Each of three swinging blades on a mower disc hangs on one of these. Datum: the disc's flat underside, z 0, z up.

Above it sits a brass M4 insert, its lower end flush with the underside, with 8 mm of room for a thread. The blade is 0.6 mm thick with a 6.3 mm hole, and must swing freely however hard the owner tightens. Spin pulls the blade sideways with 20 N, and stones add knocks. At the lowest cut the guard's edge is 4.2 mm below the underside, and nothing should hang lower than that. Owners undo it at home with a common hand tool, after months in wet grass. 60,000 a year, three to a mower.

A shoulder 6 mm across and 1.2 mm long lands on the end of the brass insert. Tightening clamps steel on brass and never the blade, which keeps 0.6 mm of play endwise and 0.3 mm in its hole.

The head is 10 mm across, so it holds the blade by nearly 2 mm all round. It is 2.5 mm high with a sloping side, which grass slides off. Shoulder and head together reach 3.7 mm below the disc, inside the 4.2 mm allowed. A 3 mm hexagon socket, 2 mm deep, takes a common key.

The M4 thread reaches 7 mm into the insert. A relief 3.1 mm across under the shoulder lets the shoulder seat fully. With nothing but friction to hold it, the screw can shake loose, and a lost screw throws a blade. So its thread has a nylon locking patch 4 mm long, starting 1.5 mm from the tip: the first two turns go in by hand, and then the whole patch grips inside the insert. It wears each time the screw is undone, so spare blades are sold with new screws.

At 60,000 a year it is cold headed from boron steel wire with a rolled thread, hardened to class 8.8 and zinc plated. The patch is fused on last. Turning would cut most of a 10 mm bar to chips.

The model, in CadQuery:

```python
"""Blade screw. Shoulder screw M4 with a 3 mm hexagon socket.

Drawn upside down: z 0 is the face of the head that holds the blade, 1.2 mm below the disc's underside, and z points down, away from the disc.
"""

import math

import cadquery as cq

DISC_Z = 1.2

SCREW_LENGTH, SCREW_TOP, SCREW_SOCKET, SCREW_RELIEF = 8.2, 2.5, (3, 2), (3.1, 1.2)
SCREW_HEAD = [(3, -DISC_Z), (3, 0), (5, 0), (5, 1.2), (3.8, SCREW_TOP), (0, SCREW_TOP)]

socket = (
    cq.Workplane("XY", origin=(0, 0, SCREW_TOP))
    .polygon(6, SCREW_SOCKET[0] / math.cos(math.pi / 6))
    .extrude(-SCREW_SOCKET[1])
)

# The thread's nylon locking patch, from 1.5 to 5.5 mm behind the tip, isn't drawn
neck, run_out = SCREW_RELIEF[0] / 2, -DISC_Z - SCREW_RELIEF[1]
result = (
    cq.Workplane("XZ")
    .polyline([(0, -SCREW_LENGTH), (1.6, -SCREW_LENGTH), (2, 0.5 - SCREW_LENGTH), (2, run_out), (neck, run_out), (neck, -DISC_Z), *SCREW_HEAD])
    .close()
    .revolve(360, (0, 0, 0), (0, 1, 0))
    .cut(socket)
)
```
